- Turns one gripper finger directly and, through its teeth, a second gear that swings the other finger as a mirror image. That gear's axis is 24 away, straight across the gripper's middle line, and takes the same teeth.
- Datum: the face of the servo's horn; distances run downward.
- Horn: boss 8 by 1, M3 threads on a circle of 14. Its central screw head is 5.6 wide and ends 3.4 down.
- Finger: 1.52 thick, lying under the gear, with a central hole of 8.3. Two M3 screws, heads 2.4 high, pass up through finger and gear into the horn.
- A bearing plate lies 15.5 down. From it a fixed peg of 6 mm rises to 6.1 down and steadies the gear.
- Stall torque 2 N m, all of it through the teeth if only the far finger is blocked.
- 300 a year.

Two equal gears 24 apart have a pitch radius of 12. I take 20 teeth of module 1.2, which are thicker at the root than 24 of module 1. In the worst case they carry 2 N m / 12 mm = 167 N. The gear is solid PETG printed flat, with the layers along that load; a mould would not pay at 300 a year.

The height comes from the stack: 15.5 less 1.52 of finger and 2.4 of screw head leaves 11.58, so the gear is 11 high and the heads clear the plate by about 0.6.

On top, a seat of 8.2 by 1.2 centres the gear on the horn. Below, a hub of 8 by 1.52 centres the finger. The 6.3 bore clears the horn's screw head and runs loosely on the peg, since the horn already locates the gear. Two 3.3 holes take the screws.

The teeth are turned a quarter pitch, 4.5 degrees, from the finger's line. Two gears with the same teeth then mesh with their fingers mirrored.

The model, in build123d:

```python
"""Drive gear. z = 0 is its lower face, on the finger, which points along x; its upper face, z = 11, lies on the horn."""

from math import acos, cos, degrees, radians, sin, tan
from build123d import *

SHEET = 1.52
PLAY = 0.2  # of a printed or moulded fit
M3_CLEAR = 3.3
LEAD_IN = 0.3
HORN_SCREW_R = 7
HORN_BOSS_D, HORN_BOSS_H = 8, 1  # centres the gear
MODULE, PRESSURE_ANGLE, BACKLASH, DEDENDUM, ROOT_ROUND = 1, 25, 0.25, 1.35, 0.35
FINGER_MODULE, FINGER_TEETH = 1.2, 20
FINGER_GEAR_H = 11
GEAR_HUB_D = 8
PEG_BORE = 6.3
BASE = (Align.CENTER, Align.CENTER, Align.MIN)
TOP = (Align.CENTER, Align.CENTER, Align.MAX)


def polar(radius, angle):
    return radius * cos(radians(angle)), radius * sin(radians(angle))


def gear_sketch(teeth, module=MODULE, phase=0):
    """Involute teeth with round roots, each flank an arc through its foot, pitch and tip points; a tooth stands at `phase`."""
    pitch = module * teeth / 2
    base, root, tip = pitch * cos(radians(PRESSURE_ANGLE)), pitch - DEDENDUM * module, pitch + module

    def half(radius):
        roll = lambda r: degrees(tan(acos(base / r)) - acos(base / r))
        return 90 / teeth - degrees(BACKLASH / 4 / pitch) + roll(pitch) - roll(radius)

    start = max(base, root + ROOT_ROUND)
    with BuildSketch() as gear:
        with BuildLine():
            for k in range(teeth):
                at = phase + k * 360 / teeth
                for side in (-1, 1):
                    ThreePointArc(*[polar(r, at + side * half(r)) for r in (start, pitch, tip)])
                Line(polar(tip, at - half(tip)), polar(tip, at + half(tip)))
                ThreePointArc(polar(start, at + half(start)), polar(root, at + 180 / teeth), polar(start, at + 360 / teeth - half(start)))
        make_face()
    return gear.sketch


def horn_seat():
    """Room for the horn's boss, drawn upward from the horn's face as z = 0; the gear takes it turned over."""
    radius, depth = (HORN_BOSS_D + PLAY) / 2, HORN_BOSS_H + PLAY
    with BuildPart() as seat:
        Cylinder(radius, depth, align=BASE)
        Cone(radius + LEAD_IN, radius, LEAD_IN, align=BASE)
    return seat.part


def finger_gear(hub, bore, screw_hole):
    """The finger lies against z = 0, centred by the gear's hub."""
    with BuildPart() as gear:
        extrude(gear_sketch(FINGER_TEETH, FINGER_MODULE, 90 / FINGER_TEETH), FINGER_GEAR_H)
        Cylinder(GEAR_HUB_D / 2, hub, align=TOP)
        with Locations(Location((0, 0, -hub), (180, 0, 0))):
            CounterSinkHole(bore / 2, bore / 2 + LEAD_IN, counter_sink_angle=90)
        with GridLocations(0, 2 * HORN_SCREW_R, 1, 2):
            Hole(screw_hole / 2)
    return gear.part


with BuildPart() as gear:
    add(finger_gear(SHEET, PEG_BORE, M3_CLEAR))
    with Locations(Location((0, 0, FINGER_GEAR_H), (180, 0, 0))):
        add(horn_seat(), mode=Mode.SUBTRACT)

result = gear.part
```
